Inside a tethered drone, one deck carries the battery, the power board and the parachute. From the aircraft's centre, with y to the rear, it stands on six M3 spacers at (±45, −150), (±66, −22) and (±66, 100). The battery, 50 wide, 155 long, 48 high and 0.75 kg, lies at (0, −114); it slides in from the front and can be tipped 1.8 degrees about its inner end. A plastic pocket for that end is screwed on at (±31, −47). A hook-and-loop strap, 20 wide, goes round pack and deck at y = −179 and holds the pack down. The power board stands on four 8 mm press-in standoffs at (±66, 20) and (±66, −28). The parachute can, 104 across and 0.65 kg, stands at (0, 80) on four M3 screws on an 80 mm circle. Landings reach 3 g, and every gram counts. We need 50 a year.

The deck must locate a sliding battery as well as carry weight, so I bend the guides out of the sheet itself: 1.2 mm 5052, laser-cut and folded, with no added pieces.

Two rails stand 7.8 mm above the deck with 52.4 mm between them. That leaves the 50 mm pack 1.2 mm a side, and it clears the inside bends. They also stiffen the narrow strips beside the window under the battery.

A lip across the front stands 4.4 mm high. Tipping the pack 1.8 degrees lifts its front by 155 × sin 1.8° = 4.9 mm, so it passes over and then drops behind.

Windows of 112 × 50 and 26 × 100 mm and a 60 mm hole take out about 35 g. The standoffs press into 4.2 mm holes; the spacer and parachute screws pass through 3.4 mm.

The part in build123d (millimetres):

```python
"""Equipment deck. Carries battery, power board and parachute; the battery runs between two rails and drops behind a lip"""

import math
from build123d import *

CHUTE_Y = 80
CHUTE_SCREW_R = 40
SHEET = 1.2
FOLD_R = SHEET  # inside radius of the bends
SPACERS = [(s * x, y) for x, y in ((45, -150), (66, -22), (66, 100)) for s in (1, -1)]
BATTERY_SIZE = (50, 155, 48)
BATTERY_Y = -114
BATTERY_FRONT = BATTERY_Y - BATTERY_SIZE[1] / 2
RAIL_Y = (-132, -68)
RAIL_H = 9
LIP_H = 5.6
POCKET_SCREW = (31, -47)
POWER_Y = -4
POWER_SCREWS = (132, 48)
SIDES = (1, -1)


def sin(degrees):
    return math.sin(math.radians(degrees))


def cos(degrees):
    return math.cos(math.radians(degrees))


def polar(radius, angles):
    return [(radius * cos(a), radius * sin(a)) for a in angles]


def grid(size, at=(0, 0)):
    return [(at[0] + i * size[0] / 2, at[1] + j * size[1] / 2) for i in SIDES for j in SIDES]


def both_sides(right):
    return [*right, *((-x, y) for x, y in reversed(right) if x)]


def flat(points, z=0, plane=Plane.XY):
    return plane.offset(z) * Face(Wire.make_polygon(points))


POCKET_SCREWS = [(s * POCKET_SCREW[0], POCKET_SCREW[1]) for s in SIDES]
CHUTE_SCREWS = [(x, y + CHUTE_Y) for x, y in polar(CHUTE_SCREW_R, (45, 135, 225, 315))]


def plate(outline, holes, windows=(), slots=()):
    """A flat piece of sheet: holes are (diameter, places), windows polygons, slots rounded bars from a point at an angle."""
    with BuildPart() as sheet:
        with BuildSketch() as shape:
            add(flat(outline))
            fillet(shape.vertices(), 3)
            for window in windows:
                with BuildSketch(mode=Mode.SUBTRACT) as opening:
                    add(flat(window))
                    fillet(opening.vertices(), 4)
            for d, places in holes:
                with Locations(*places):
                    Circle(d / 2, mode=Mode.SUBTRACT)
            for (x, y), angle, length, width in slots:
                with Locations((x + length / 2 * cos(angle), y + length / 2 * sin(angle))):
                    SlotCenterToCenter(length, width, rotation=angle, mode=Mode.SUBTRACT)
        extrude(amount=SHEET)
    return sheet.part


def rectangle(size, at=(0, 0)):
    a, b, c, d = grid(size, at)
    return [a, c, d, b]


EQUIPMENT_FLANGES = [
    ((4 - BATTERY_SIZE[0] / 2, BATTERY_FRONT), (BATTERY_SIZE[0] / 2 - 4, BATTERY_FRONT), LIP_H),
    *(((s * BATTERY_SIZE[0] / 2, RAIL_Y[s < 0]), (s * BATTERY_SIZE[0] / 2, RAIL_Y[s > 0]), RAIL_H) for s in SIDES)]


def equipment_deck_sheet():
    half = BATTERY_SIZE[0] / 2
    return plate(both_sides([(half, BATTERY_FRONT), (half, -166), (52, -157), (52, -143), (half, -136), (half, -62), (37, -53), (73, -35), (73, 26), (56, 40), (56, 70), (73, 92), (73, 107), (30, 122)]), [
        (3.4, SPACERS + CHUTE_SCREWS), (4.2, grid(POWER_SCREWS, (0, POWER_Y))), (2.6, POCKET_SCREWS), (60, [(0, CHUTE_Y)])],
        [rectangle((112, 50), (0, POWER_Y + 4)), rectangle((26, 100), (0, BATTERY_Y + 4))])


blank = equipment_deck_sheet()
flanges = EQUIPMENT_FLANGES

with BuildPart() as sheet:
    add(blank)
    for a, b, height in flanges:
        along, up, out = Vector(*b) - Vector(*a), math.copysign(1, height), FOLD_R + SHEET
        across = along.normalized().cross(Vector(0, 0, 1))
        with BuildSketch(Plane((*a, SHEET * (up < 0)), across, across.cross(Vector(0, 0, up)))):
            with Locations((0, out)):
                Circle(out)
                Circle(FOLD_R, mode=Mode.SUBTRACT)
            Rectangle(out, out, align=Align.MIN, mode=Mode.INTERSECT)
            with Locations((FOLD_R, out)):
                Rectangle(SHEET, abs(height) - out, align=Align.MIN)
        extrude(amount=along.length, dir=along.normalized())

result = sheet.part
```
